In the head of a desktop mill this part carries the spindle up and down; sizes are from the feed screw's axis at the part's mid-height. Two guide blocks, with M3 threads 3 mm deep on 15 mm across by 16 mm high, seat 11 mm behind it, 31.5 mm to each side; a nut holder 40 mm wide and 14 mm high seats 9.7 mm in front, 16 mm down, by M4 screws 16 mm to each side; and the spindle's bracket seats 21 mm in front, with M4 holes 25 mm to each side, 20.5 mm down and 23 mm up, beyond a cover with 9 mm upright slots there and its inner face at 18.8 mm. At the top of travel a home switch behind the part looks for a steel pin, 5 by 12 mm, that stands 3 mm out of the guide seats' face, 31.5 mm to the left and 24 mm up. Travel is 80.4 mm between buffers 136.9 mm apart, a fixed nose 24 by 37 mm enters 28 mm from above, the tool takes 20 N 79 mm down, and 200 are needed yearly.

The seats for guides, nuts and spindle must be parallel, so I mill the slide from one piece of 6061 aluminium and anodise it. The buffers leave 136.9 − 80.4 = 56.5 mm for its height.

The fixed nose comes down through the middle at the top of travel. The slide is therefore an H: two columns on the guide blocks, joined by a 14 mm high web that carries the nut holder. The notch above the web is 40 mm wide and open from front to back, so the nose passes with 8 mm on each side. The notch below is the same width.

Four posts, 8 by 10 mm, stand 3.5 mm proud of the front. They reach the bracket through the cover's slots with 0.5 mm on each side, and have M4 threads.

The guide screws are sunk from the front. Their heads bear 22.5 mm from the guide seat, so an M3 × 25 screw enters the 3 mm deep threads by 2.5 mm.

The part in FreeCAD (millimetres):

```python
"""Z slide. Two columns on the guide blocks and a web for the nut holder."""

import math
import FreeCAD as App
import Part
from FreeCAD import Vector

SHEET = 3.04
PITCH = {3: 0.5, 4: 0.7, 5: 0.8, 6: 1, 8: 1.25}  # ISO coarse threads
CLEAR = {3: 3.4, 4: 4.5, 5: 5.5}  # ISO 273 medium
HEAD_ROOM_M3 = 6
EDGE = 0.4  # broken edges and lead-ins
BUFFER_H = 3
PIN_GRIP = 0.01
REAMED_PAST = 2
MGN9 = dict(w=9, h=6.5, pitch=20, seat=3, block_w=20, block_l=39.9, top=10, lift=2, across=15, along=16, deep=3)
Z_TRAVEL = 80.4
HOUSING_FLANGE = 15.5
HOLDER_L = 14
HOLDER_FOOT = 9.7
HOLDER_SCREW = 16
TARGET_D, TARGET_L, TARGET_OUT = 5, 12, 3  # the steel pin that the home switch sees; it stands 3 out of the guide seats' face
HEAD_TOP = 104
HEAD_BOTTOM = -60.5
FRAME_INSIDE = 21
Z_SLOT_X = 25
Z_RAIL_X = 31.5
SLIDE_H = HEAD_TOP - HEAD_BOTTOM - 2 * (SHEET + BUFFER_H) - HOUSING_FLANGE - Z_TRAVEL
SLIDE_W, SLIDE_FRONT, SLIDE_PADS, SLIDE_GAP = 86.8, -17.5, FRAME_INSIDE - MGN9["top"], 42
SLIDE_SEAT, SLIDE_NOTCH_W, SLIDE_NOTCH_R, Z_NUT_Z = 22.5, 40, 6, -16
Z_TARGET_AT = (-Z_RAIL_X, 24)
POST_W, POST_H, POST_Z = 8, 10, (-20.5, 23)
BRACKET_FACE = -24
POST_FRONT = BRACKET_FACE + SHEET
SIDES = (-1, 1)
REAR = Vector(0, 1, 0)
FRONT = Vector(0, -1, 0)


def slab(x, y, z):
    """A box between two values on each axis."""
    return Part.makeBox(abs(x[1] - x[0]), abs(y[1] - y[0]), abs(z[1] - z[0]), Vector(min(x), min(y), min(z)))


def both(size):
    return -size / 2, size / 2


def holes(shape, points, way, d, depth, point=False):
    """Holes of diameter d that run from each point along way; point: they end in a drill's cone."""
    for p in points:
        shape = shape.cut(Part.makeCylinder(d / 2, depth, p, way))
        if point:
            shape = shape.cut(Part.makeCone(d / 2, 0, d / 2 / math.tan(math.radians(59)), p + way * depth, way))
    return shape


def blind_threads(shape, points, way, d, depth):
    """Tapped holes, drilled three pitches deeper than their thread."""
    shape = holes(shape, points, way, d - PITCH[d], depth + 3 * PITCH[d], point=True)
    return holes(shape, points, way, d, depth)


def lead_in(shape, points, way, d, size=EDGE):
    """Chamfers at the mouths of bores."""
    for p in points:
        shape = shape.cut(Part.makeCone(d / 2 + size, d / 2, size, p, way))
    return shape


def pin_seats(shape, points, way, d, depth):
    """Blind reamed holes for pins that are pressed in so deep."""
    shape = holes(shape, points, way, d - PIN_GRIP, depth + REAMED_PAST, point=True)
    return lead_in(shape, points, way, d - PIN_GRIP)


def block_holes(guide):
    return [(a * guide["across"] / 2, b * guide["along"] / 2) for a in SIDES for b in SIDES]


web = [Z_NUT_Z + u for u in both(HOLDER_L)]
slide = slab(both(SLIDE_W), (SLIDE_FRONT, SLIDE_PADS), both(SLIDE_H))
slide = slide.cut(slab(both(SLIDE_GAP), (-HOLDER_FOOT, SLIDE_PADS), both(SLIDE_H)))
for s, z in zip(SIDES, web):
    notch = slab(both(SLIDE_NOTCH_W), (SLIDE_FRONT, SLIDE_PADS), (z, s * SLIDE_H))
    corners = [e for e in notch.Edges if abs(e.CenterOfMass.z - z) < 1e-4 and abs(e.CenterOfMass.x) > 1]
    slide = slide.cut(notch.makeFillet(SLIDE_NOTCH_R, corners))

posts = [(s * Z_SLOT_X, z) for s in SIDES for z in POST_Z]
slide = slide.multiFuse([
    slab((x - POST_W / 2, x + POST_W / 2), (POST_FRONT, SLIDE_FRONT), (z - POST_H / 2, z + POST_H / 2))
    for x, z in posts
]).removeSplitter()
slide = blind_threads(slide, [Vector(x, POST_FRONT, z) for x, z in posts], REAR, 4, 9)

fixings = [Vector(s * Z_RAIL_X + u, SLIDE_FRONT, v) for s in SIDES for u, v in block_holes(MGN9)]
slide = holes(slide, fixings, REAR, CLEAR[3], SLIDE_PADS - SLIDE_FRONT)
slide = holes(slide, fixings, REAR, HEAD_ROOM_M3, SLIDE_PADS - SLIDE_SEAT - SLIDE_FRONT)
slide = holes(slide, [Vector(s * HOLDER_SCREW, SLIDE_FRONT, Z_NUT_Z) for s in SIDES], REAR, 4, -HOLDER_FOOT - SLIDE_FRONT)
slide = pin_seats(slide, [Vector(Z_TARGET_AT[0], SLIDE_PADS, Z_TARGET_AT[1])], FRONT, TARGET_D, TARGET_L - TARGET_OUT)

result = slide.removeSplitter()
Part.show(result)
```
